- Spreads six claws that clamp an HSK-A63 tool, and pushes the tool off on release.
- Datum: the shaft's front face, with the cone fully drawn in. Distances run inward.
- Claws: pads at 12° to the axis, 26.6 across at 10 and 25.9 at 11.5 when open. Drawn together, they close round a stem of 18.
- Guide bore 18.08 from 66.2 to 84. A step in the shaft at 84 stops the cone.
- Drawbar: M12 × 1.25 stud, entering from the rear as far as 66; a hollow lock screw ahead of it, 10 long, is turned by a 5 mm key from the front.
- Stroke 10 forward. A seated holder's floor is 10 ahead of the datum and must be lifted 0.5.
- The holder's 12 mm coolant tube enters a bought seal, 15 × 16 long, with a bead.
- Pull 5.2 kN; push up to 12 kN when a holder sticks; cleaning air 6 bar passes through.
- 300 a year; must unscrew from the front.

The surface must be hard and slippery while the thread stays tough, so the cone is turned from 16MnCr5 and case-hardened with the thread kept soft. It is then ground and phosphated to hold paste.

Two slopes share the work. A 30 degree ramp opens the claws over a short travel. The 12 degree land then clamps: at a friction of 0.16, 5.2 kN spreads them with 5.2/tan 21.1° = 13.5 kN. One slope would either move them too slowly or press too weakly.

The tip stands 0.5 mm out of the face at rest and 10.5 after the stroke, which lifts the holder by 0.5. Flats 24 across and 6 long are then clear of the face for a spanner.

The front bore takes the tube seal, with a groove for its bead. Behind it a 7 mm bore passes both air and the 5 mm key. The stem is thinnest round the 12.5 mm tube clearance, where a sticking holder gives 12,000/132 = 91 MPa.

CAD program (FreeCAD, mm):

```python
"""Clamping cone. Released, its spanner flats stand clear of the face."""

from math import radians, tan

import FreeCAD as App
import Part
from FreeCAD import Vector

BAR_THREAD = (12, 1.25)
CONE_SEAT_Z = 84
STEM_R = 9
CONE_R, CONE_Z, CONE_ANGLE, RAMP_Z, RAMP_ANGLE = 13.5, 9, 12, 14.5, 30  # the ramp spreads the claws, the flat cone clamps
CONE_FLATS, CONE_FLATS_L, TUBE_SEAL_L, BEAD_Z, BEAD_L, TUBE_END = 24, 6, 16, 10, 2.6, 26
CONE_TIP_Z = -0.5
CONE_HOLES = {  # mouth, direction, diameter, depth, thread (diameter, pitch, depth)
    "air": (Vector(0, 0, CONE_TIP_Z), Vector(0, 0, 1), 7, 54, ()),
    "drawbar": (Vector(0, 0, CONE_SEAT_Z), Vector(0, 0, -1), 10.8, 35, (*BAR_THREAD, 31.5))}


def cone_r(z):
    return CONE_R - (z - CONE_Z) * tan(radians(CONE_ANGLE))


RAMP_END = RAMP_Z + (cone_r(RAMP_Z) - STEM_R) / tan(radians(RAMP_ANGLE))
GROOVE_R, GROOVE_Z, GROOVE_L = 8.3, CONE_TIP_Z + BEAD_Z - 0.2, BEAD_L + 0.4  # keeps the tube seal in
CONE = ([(CONE_R - 2, CONE_TIP_Z), (CONE_R, CONE_TIP_Z + 2), (CONE_R, CONE_Z), (cone_r(RAMP_Z), RAMP_Z),
         (STEM_R, RAMP_END), (STEM_R, CONE_SEAT_Z - 0.3), (STEM_R - 0.3, CONE_SEAT_Z)],
        [(7.5, CONE_TIP_Z), (7.5, GROOVE_Z), (GROOVE_R, GROOVE_Z), (GROOVE_R, GROOVE_Z + GROOVE_L), (7.5, GROOVE_Z + GROOVE_L),
         (7.5, CONE_TIP_Z + TUBE_SEAL_L), (6.25, CONE_TIP_Z + TUBE_SEAL_L), (6.25, TUBE_END),  # takes the 12 mm coolant tube
         (0, TUBE_END), (0, CONE_SEAT_Z)])


def turned(section):
    """Revolves a section round the Z axis."""
    points = [Vector(r, 0, z) for r, z in section[0] + section[1][::-1]]
    half = Part.Face(Part.makePolygon(points + points[:1]))
    return half.revolve(Vector(0, 0, 0), Vector(0, 0, 1), 360)


def drill(part, holes):
    """Cuts holes in the part; blind holes end in the drill's point."""
    for mouth, way, d, depth, thread in holes.values():
        part = part.cut(Part.makeCylinder(d / 2, depth, mouth, way))
        part = part.cut(Part.makeCone(d / 2, 0, d / 2 * tan(radians(31)), mouth + way * depth, way))
        if thread:
            part = part.cut(Part.makeCylinder(thread[0] / 2, thread[-1], mouth, way))
    return part


part = drill(turned(CONE), CONE_HOLES)
for x in (CONE_FLATS / 2, -CONE_FLATS / 2 - CONE_R):
    part = part.cut(Part.makeBox(CONE_R, 2 * CONE_R, CONE_FLATS_L, Vector(x, -CONE_R, CONE_TIP_Z)))

result = part
Part.show(result)
```
